In each cabinet bay the left-hand pump must stand higher than its shelf, so that two tubes can cross. Please design the piece that goes under it. Measure from the pump's middle and the shelf's top.

The pump weighs under 10 kg and makes five strokes a second, sideways. Its flat foot is 180 mm long from left to right and 64 mm wide. It has M8 threads, 20 mm deep, 72 mm to the left and right of the middle; their screws come up through the 12 mm PP shelf. A flush tube of 12.7 mm leaves the pump level, 23 mm above its foot. It must pass over a delivery tube of 19.05 mm whose axis is 23 mm above the shelf.

The cabinet wall is 96 mm to the left. Kerbs on the shelf begin 84 mm in front and 69 mm behind. The shelf is a drip tray for acids and alkalis, and nothing may leak through at the screws. 80 a year.

The crossing tubes set the height. Both axes would lie 23 mm above the shelf if the pump stood on it directly. They need (12.7 + 19.05) / 2 = 15.9 mm between them, so I lift the pump by 20 mm, which leaves a gap of 4 mm.

The piece is a plain block of PP, 172 x 80 x 20 mm, routed from sheet. PP resists the chemicals and welds to the PP shelf. A weld all round keeps liquid on the tray away from the two screw holes. It must be made before the shelf goes into the cabinet, as the block ends 96 - 86 = 10 mm from the wall, too close for a welding nozzle.

The weld alone doesn't keep the screws tight from above: a leak that runs down the pump would creep under its foot, into the holes and out below the shelf. So each hole has a recess in the block's top, 15 mm across and 2 mm deep, for an EPDM O-ring of 10 x 2.5 mm that the foot squeezes by 0.5 mm.

At 80 mm it is wider than the pump's 64 mm foot, which rests on it across its full width, and it stays clear of the kerbs in front and behind. Two 9 mm holes, 144 mm apart, pass the M8 screws. With 12 mm of shelf and 20 mm of riser, a 50 mm screw still enters the pump by 18 mm of its 20 mm thread.

The model, in build123d:

```python
"""Pump riser."""

from build123d import *

CLEAR = {4: 4.5, 5: 5.5, 6: 6.6, 8: 9, 10: 11}
RISER_T = 20
PUMP_FOOT_X = 72
SEAL_D, SEAL_DEPTH = 15, 2  # recess for an O-ring of 10 x 2.5 under the pump's foot
Z = Vector(0, 0, 1)
ON_BASE = (Align.CENTER, Align.CENTER, Align.MIN)
SIDES = (-1, 1)


def rod(d, starts, way, length, mode=Mode.ADD):
    with Locations(*[Plane(start, z_dir=way) for start in (starts if isinstance(starts, list) else [starts])]):
        Cylinder(d / 2, length, align=ON_BASE, mode=mode)


def drill(d, starts, way, depth):
    rod(d, starts, way, depth, Mode.SUBTRACT)


def through(d, spots, thickness):
    drill(d, [(u, v, 0) for u, v in spots], Z, thickness)


def plate(u0, u1, v0, v1, thickness, radius=0, plane=Plane.XY, mode=Mode.ADD):
    with BuildSketch(plane) as sketch, Locations(((u0 + u1) / 2, (v0 + v1) / 2)):
        RectangleRounded(u1 - u0, v1 - v0, radius) if radius else Rectangle(u1 - u0, v1 - v0)
    extrude(sketch.sketch, thickness, mode=mode)


with BuildPart() as part:
    plate(-86, 86, -40, 40, RISER_T, 6)
    through(CLEAR[8], [(s * PUMP_FOOT_X, 0) for s in SIDES], RISER_T)
    drill(SEAL_D, [(s * PUMP_FOOT_X, 0, RISER_T) for s in SIDES], -Z, SEAL_DEPTH)

result = part.part
```
